This part carries a small camera and nods it up and down, straddling a servo in the head of an indoor robot. The datum is the tilt axis at the head's middle plane.

- Left: a micro-servo horn, outer face 18.6 mm from the middle, hub 7 mm, arm 5 mm wide and 9 mm long pointing up. An M2 screw comes in from outside.
- Right: a fixed 3 mm pin, from 17.2 to 21.6 mm out.
- The bracket between them is 30.6 mm wide; on the right a 7 mm boss round the pin's foot stands out to 17.2 mm from the middle. The servo with its ears reaches 22 mm forward and 6 mm up.
- Camera hinge: 8.7 mm forward, 26 mm up. The camera's knuckle is about 20.5 mm wide, with a 3 mm pin on its right and a thread for a 2.2 mm screw on its left.
- The camera weighs about 40 g, 60 mm above the axis.
- Travel: 25° down to 120° up.
- The part is fitted from above, after the servo. Build rate: 1,000 a year.

Fitting from above over a servo already in place means that the hood must be open below. It is a cap with two cheeks, 41.2 mm wide outside and 35.2 mm inside, which clears the bracket.

The left cheek has a slot, open downward, that slides over the horn. Up to the axis it is about 7.4 mm wide and ends in a seat for the hub; above that it tapers from 5.2 to 5.0 mm, and keys the horn's arm. The M2 screw then only keeps the horn there. The right cheek has a 3.2 mm hole, and the pin goes in once the hood is seated.

On top stand two lugs for the camera. The right one is a fork open upward, so the camera's pin drops in. The left one takes the hinge screw, which also clamps the camera at its angle.

In ABS the hollow and the slot draw downward, and the parting steps along the lower edge. The three cross holes are drilled in a jig, which saves slides. A small flat tab stands out from the right cheek. Under it the parting must climb to the tab, and the lower mould half forms the cheek's outer face. With the draft of the rest of the cheek, that face would lean 0.6° the wrong way: an undercut of 0.1 mm over 10 mm of height. So the face under the tab is drafted 0.6° the other way, which takes 0.2 mm off its lower end. Behind the tab the mould halves shut off on a slope of 5°, so that they close without rubbing, and this face follows it 0.9 mm further back at its foot.

The part in CadQuery (millimetres):

```python
"""Tilt hood. x points forward, y left and z up; the tilt axis lies at x = -24.2, z = 44.5, and the head's middle plane at y = 0."""

import cadquery as cq

SIDES = (-1, 1)  # right, left
M2_HOLE = 2.4
DRAFT = 1
MICRO_HORN_FACE = 15.8
MICRO_ARM = (9, 5)
MICRO_HUB = 7
TILT_AXIS, TILT_EARS_Y, PIVOT_LUG_R = (-24.2, 44.5), 2.8, 5.1
HOOD_HALF, HOOD_INSIDE, HOOD_TOP, HOOD_FRONT, HOOD_SKIRT = 20.6, 17.6, 65.5, 3.5, 50.5
CAMERA_HINGE, HINGE_HALF = (-15.5, 70.5), (10.4, 13.4)
PIN_D = 3


def hood_arch():
    """The lower edge of the hood's cheeks, from the lug forward: (x, z)."""
    x, z = TILT_AXIS
    return [(x + 3.6, z - 3.5), (-14.5, 49.5), (-11, HOOD_SKIRT)]


def hood_tab():
    """The flat tab that stands out from the right cheek."""
    return (
        cq.Workplane("XY", origin=(0, 0, HOOD_SKIRT))
        .polyline([(-21, 1 - HOOD_HALF), (-21, -29), (-10, -29), (-10, 1 - HOOD_HALF)])
        .close()
        .extrude(1.5)
        .edges("|Z and <Y")
        .fillet(1)
    )


def hood_room():
    floor = cq.Workplane("XY", origin=(0, 0, 38))
    room = cq.Workplane("XY")
    for x0, x1, half, top in ((-34, -8, HOOD_INSIDE, HOOD_TOP - 2), (-10, HOOD_FRONT - 1.8, HOOD_INSIDE - 1.8, HOOD_TOP - 4)):
        room = room.union(floor.center((x0 + x1) / 2, 0).rect(x1 - x0, 2 * half).extrude(top - 38, taper=0.6))
    for width, reach in ((MICRO_ARM[1] + 0.35, MICRO_ARM[0] + 0.3), (MICRO_HUB + 0.5, 0)):  # the tilt horn slides in: a key for its arm, a way and a seat for its hub
        room = room.union(
            floor.center(TILT_AXIS[0], HOOD_INSIDE - 1)
            .rect(width, 2 * (TILT_EARS_Y + MICRO_HORN_FACE - HOOD_INSIDE + 1.17))
            .extrude(TILT_AXIS[1] + reach - 38, taper=0.6)
        )
    hub = (
        cq.Workplane("XZ", origin=(TILT_AXIS[0], TILT_EARS_Y + MICRO_HORN_FACE + 0.03, TILT_AXIS[1]))
        .circle(MICRO_HUB / 2 + 0.15)
        .extrude(2)
    )
    return room.union(hub)


def hood_holes():
    """Spot, side, diameter, and how far from the middle each hole begins."""
    return [(TILT_AXIS, -1, PIN_D + 0.2, HOOD_INSIDE - 1), (TILT_AXIS, 1, M2_HOLE, HOOD_INSIDE - 1), (CAMERA_HINGE, 1, M2_HOLE, HINGE_HALF[0] - 1)]


def hinge_lugs():
    x, z = CAMERA_HINGE
    lugs = (
        cq.Workplane("XZ")
        .polyline([(x - 4.4, HOOD_TOP - 0.5), (x + 4.8, HOOD_TOP - 0.5), (x + 3.3, z + 3.4), (x - 3.3, z + 3.4)])
        .close()
        .extrude(HINGE_HALF[1], both=True)
        .edges("|Y and >Z")
        .fillet(3)
    )
    sides = (
        cq.Workplane("XY", origin=(0, 0, HOOD_TOP - 0.5))
        .pushPoints([(x, s * sum(HINGE_HALF) / 2) for s in SIDES])
        .rect(12, HINGE_HALF[1] - HINGE_HALF[0])
        .extrude(10, taper=0.6)
    )
    # the right lug is a fork, which takes the camera's pin
    fork = (
        cq.Workplane("XZ")
        .polyline([
            (x - PIN_D / 2 - 0.1, z - PIN_D / 2 - 0.1),
            (x + PIN_D / 2 + 0.1, z - PIN_D / 2 - 0.1),
            (x + PIN_D / 2 + 0.2, z + 5),
            (x - PIN_D / 2 - 0.2, z + 5),
        ])
        .close()
        .extrude(HOOD_HALF)
        .edges("|Y and <Z")
        .fillet(1.5)
    )
    return lugs.intersect(sides).cut(fork)


drilled = True

x, z = TILT_AXIS
hood = (
    cq.Workplane("XZ")
    .polyline([(x - 4.9, z + 1), *hood_arch(), (-5.8, HOOD_SKIRT), (-6.3, HOOD_TOP), (-20, HOOD_TOP), (x - 0.5, 62), (x - 3.6, 53)])
    .close()
    .extrude(HOOD_HALF + 1, both=True)
)
hood = hood.union(cq.Workplane("XZ").moveTo(x, z).circle(PIVOT_LUG_R).extrude(HOOD_HALF + 1, both=True))
hood = hood.intersect(cq.Workplane("XY", origin=(0, 0, z - 6)).rect(80, 2 * HOOD_HALF).extrude(30, taper=0.6))

front = (
    cq.Workplane("XY", origin=((HOOD_FRONT - 8) / 2, 0, HOOD_SKIRT))
    .rect(HOOD_FRONT + 8, 2 * HOOD_INSIDE)
    .extrude(HOOD_TOP - 2.2 - HOOD_SKIRT, taper=DRAFT)
)
hood = (
    hood.union(front)
    .edges(cq.selectors.NearestToPointSelector((HOOD_FRONT, 0, HOOD_TOP - 2.2)))
    .fillet(2)
)

# the right cheek is narrower than the one that holds the horn
hood = hood.cut(
    cq.Workplane("XZ", origin=(0, 2 - HOOD_INSIDE, 0))
    .polyline([(-32, z + 3), (x - 4.1, z + 3), (-21.5, HOOD_SKIRT + 1.5), (-21.2, HOOD_TOP - 3.5), (-18.5, HOOD_TOP - 2.5), (-18.4, HOOD_TOP), (-32, HOOD_TOP)])
    .close()
    .extrude(8)
)

# under the tab the cheek's face draws downward; its rear end follows the mould's shut-off, which leans 5 deg
sections = [
    cq.Wire.makePolygon(
        [(back, -HOOD_HALF - 1, level), (-10, -HOOD_HALF - 1, level), (-10, cut - HOOD_HALF, level), (back, cut - HOOD_HALF, level)],
        close=True,
    )
    for level, back, cut in ((38, -22.1, 0.28), (HOOD_SKIRT, -21, 0.15))
]
hood = hood.cut(cq.Workplane(obj=cq.Solid.makeLoft(sections, True)))

hood = hood.union(hood_tab()).cut(hood_room()).union(hinge_lugs())
if drilled:
    for spot, side, d, reach in hood_holes():
        hood = hood.cut(
            cq.Workplane("XZ", origin=(spot[0], side * reach, spot[1])).circle(d / 2).extrude(-side * 12)
        )

result = hood
```
